Please design the lower half of the soft cover over the right shoulder joint of a wearable arm support.

Datum: where the upright swivel axis crosses the axis of a 20 mm bar that runs outboard. The upper half meets yours in the plane of the bar. The seam runs behind the bar from 30 mm inboard to 192 mm outboard, 27 to 38 mm back, and in front of it 22 to 26 mm ahead. At the outboard end the cover turns forward and opens 40 mm ahead, 51 mm wide, to meet the arm's sleeve.

Inside, bolts reach 22 mm below the bar's axis. A foam pad 76 mm out reaches 45 mm below it, and a fork at the opening 31 mm. A 16 mm tube comes up on the swivel axis; its 32 mm collar must pass through at assembly. A clamp on the tube comes up to 54 mm below the datum.

The arm pushes the cover aside near its stops. Sweat and dust; 200 a year.

The cover has to keep a hollow, bent shape, yet give when the arm pushes into it. A 1 mm stretch nylon knit, heat-set over a last and trimmed, does both, and a last is affordable at 200 a year. A flat-cut woven panel would need darts to turn the corner.

The shell is 46 to 47 mm deep at the foam pad, so it rests on the foam and not on the bolts. It is 49 mm at its deepest and 41 mm at the opening, which leaves 9 mm of clear height under the fork after the cloth. The inboard end closes with a rounded edge, which the knit can follow without folds.

Round the tube the cloth is drawn down into a neck, 36 mm outside and 34 mm inside. That passes the 32 mm collar with 1 mm all round. The neck stops 52 mm below the datum, 2 mm short of the clamp at its closest.

The model, in build123d:

```python
"""Right hood bottom. The origin is the datum; x runs outboard, y ahead and z up."""

import functools
import math
from bisect import bisect
from itertools import accumulate
from build123d import *

RIGHT, LEFT = SIDES = (-1, 1)  # the wearer's sides
HINGE_AHEAD = 50
HINGE_OUT = 166  # from the swivel axis to the middle of the fork
CLOTH = 1
ELBOW = -10  # where hood and sleeve meet, ahead of the arm's hinge; the hinge is HINGE_AHEAD of the bar
SLEEVE = [(ELBOW, -41, 41.5, -11, 4.5, 3.6), (14, -37, 44, -6, 4, 4), (36, -20, 55, 5, 4.4, 3.2), (58, -8, 68, 16, 3.8, 4), (80, 1, 80, 28, 4.2, 2.9), (102, 14, 93, 42, 3, 3.8),
          (120, 23, 102, 55, 3.8, 3.4), (134, 31, 105, 67, 3, 2.8), (152, 40, 120, 81, 3.8, 3.6), (176, 51, 132, 97, 2.9, 3), (204, 66, 143, 111, 3.8, 3.6), (226, 80, 148, 120, 3.6, 3.6), (256, 95, 150, 128, 3.6, 3.4)]
SLEEVE_HALF = 26.5
SLEEVE_INSIDE = [(0, SLEEVE_HALF - 2), (80, SLEEVE_HALF - 2), (112, 21.5), (258, 21.5)]
HOOD = [(-30, -27, -30, 26, 38, 42), (5, -28, 5, 26, 40, 44), (60, -31, 55, 24, 37, 46), (122, -36, 108, 22, 37, 48), (HINGE_OUT, -38, 128, 22, 38, 49), (187, -32, 135, 23, 38, 49),
        (HINGE_OUT + SLEEVE_HALF, -14, 139, 26, 36, 48), (HINGE_OUT + SLEEVE_HALF, 16, 141, 32, 38, 45), (HINGE_OUT + SLEEVE_HALF, HINGE_AHEAD + ELBOW, HINGE_OUT - SLEEVE_INSIDE[0][1], HINGE_AHEAD + ELBOW, SLEEVE[0][2], -SLEEVE[0][1])]
HOOD_NECK = 52
HOOD_NECK_D = 36
HOOD_PORT, HOOD_PORT_D, HOOD_PORT_AHEAD = 42, 20, 8  # a port in the upper half only


def polar(r, angle):
    return r * math.cos(math.radians(angle)), r * math.sin(math.radians(angle))


def between(rows, x):
    """The row at x, on curves that pass through the given rows and never overshoot them; straight on past the ends."""
    k = min(max(bisect([r[0] for r in rows], x) - 1, 0), len(rows) - 2)
    h = rows[k + 1][0] - rows[k][0]
    t, out = min(max((x - rows[k][0]) / h, 0), 1), []
    for i in range(1, len(rows[0])):
        rates = [(rows[j + 1][i] - rows[j][i]) / (rows[j + 1][0] - rows[j][0]) for j in (max(k - 1, 0), k, min(k + 1, len(rows) - 2))]
        p, q = (2 * a * b / (a + b) if a * b > 0 else 0 for a, b in zip(rates, rates[1:]))
        curve = (1 + 2 * t) * (1 - t) ** 2 * rows[k][i] + t * (1 - t) ** 2 * h * p + t * t * (3 - 2 * t) * rows[k + 1][i] + t * t * (t - 1) * h * q
        out.append(curve + rates[1] * (x - rows[k][0] - t * h))
    return out


def arch(x0, y0, x1, y1, high, n0, n1, crown, sunk):
    """From one foot over to the other. n: 2 an ellipse, 5 nearly square; crown: where it is highest, as a share of the span."""
    feet, high = (Vector(x0, y0, -sunk), Vector(x1, y1, -sunk)), high + sunk
    middle, flanks = feet[0] + (feet[1] - feet[0]) * crown, []
    for foot, n in zip(feet, (n0, n1)):
        rays = [polar(1, angle) for angle in range(0, 91, 15)]
        flanks.append([middle + ((foot - middle) * c + Vector(0, 0, high * s)) / (abs(c) ** n + s**n) ** (1 / n) for c, s in rays])
    ways = [Vector(0, 0, way * high * math.pi / 12) for way in (1, -1)]
    return Wire([Edge.make_spline(flanks[0] + flanks[1][-2::-1], ways, parameters=list(range(13)), scale=False), Edge.make_line(feet[1], feet[0])])


def closing(row, depth, how):
    """Rows that close an end over depth: as a "dome", as a "barrel" that keeps its height, or "flat" with a round edge."""
    x0, y0, x1, y1, high, *rest = row
    out = []
    for f in (0.15, 0.3, 0.45, 0.6, 0.75, 0.87, 0.95, 1):
        back = depth * (1 - math.sqrt(1 - f * f))
        narrow = abs(depth) * (1 - f) if how == "flat" else (y1 - y0) / 2 * (1 - f)
        lower = {"dome": high * (1 - f), "barrel": high * (1 - f) ** 4, "flat": narrow}[how]
        out.append((x0 + back, y0 + narrow, x1 + back, y1 - narrow, high - lower, *rest))
    return out


def vault(rows, wall=0.0, start=None, end=None, past=0.0, step=7):
    """A smooth solid on z = 0 through rows of arches; with wall, the room inside it. start, end: (depth, how) closes that end; an open end runs on by past."""
    inner = []
    for k, (x0, y0, x1, y1, high, *rest) in enumerate(rows):
        a, b = rows[max(k - 1, 0)], rows[min(k + 1, len(rows) - 1)]
        span = Vector(x1 - x0, y1 - y0).normalized()
        rails = [Vector(b[i] - a[i], b[i + 1] - a[i + 1]) for i in (0, 2)]
        p, q = (span * (wall / rail.normalized().cross(span).length) for rail in rails)
        inner.append((x0 + p.X, y0 + p.Y, x1 - q.X, y1 - q.Y, high - wall, *rest))
    for way, how in ((1, start), (-1, end)):
        if how:
            (x0, y0, x1, *rest), *others = inner[::way]
            inner = (closing((x0 + way * wall, y0, x1 + way * wall, *rest), way * (how[0] - wall), how[1]) + others)[::way]
    run = [0, *accumulate(max(math.dist(a[:2], b[:2]), math.dist(a[2:4], b[2:4])) for a, b in zip(inner, inner[1:]))]
    table = [(s, *row) for s, row in zip(run, inner)]
    first, last = 0 if start else -past, run[-1] + (0 if end else past)
    count = round((last - first) / step)
    return Solid.make_loft([arch(*between(table, first + (last - first) * k / count), sunk=0.5 * bool(wall)) for k in range(count + 1)])


def handed(part, side, about=Plane.XZ):
    """The part as it is for RIGHT, or its mirror image for LEFT."""
    if side == RIGHT:
        return part
    with BuildPart() as piece:
        mirror(part, about)
    return piece.part


UP = (Align.CENTER, Align.CENTER, Align.MIN)


@functools.cache
def hood_last(lower, wall=0.0, past=0.0):
    with BuildPart() as last:
        add(vault([(*feet, depth if lower else height, 3.6, 3.6, 0.5) for *feet, height, depth in HOOD], wall, start=(20, "flat"), past=past, step=3))
        place, d, high = ((0, 0), HOOD_NECK_D, HOOD_NECK) if lower else ((HINGE_OUT, HOOD_PORT_AHEAD), HOOD_PORT_D, HOOD_PORT)
        with Locations((*place, 5)):
            Cylinder(d / 2 - wall, high - 5 + past, align=UP)
    return last.part


@functools.cache
def stretched(last, which):
    with BuildPart() as skin:
        add(last(which))
        add(last(which, CLOTH, 3), mode=Mode.SUBTRACT)
    return skin.part


side = RIGHT

result = handed(stretched(hood_last, True), -side, Plane.XY)  # built upward from the seam; -side mirrors it to hang down
```
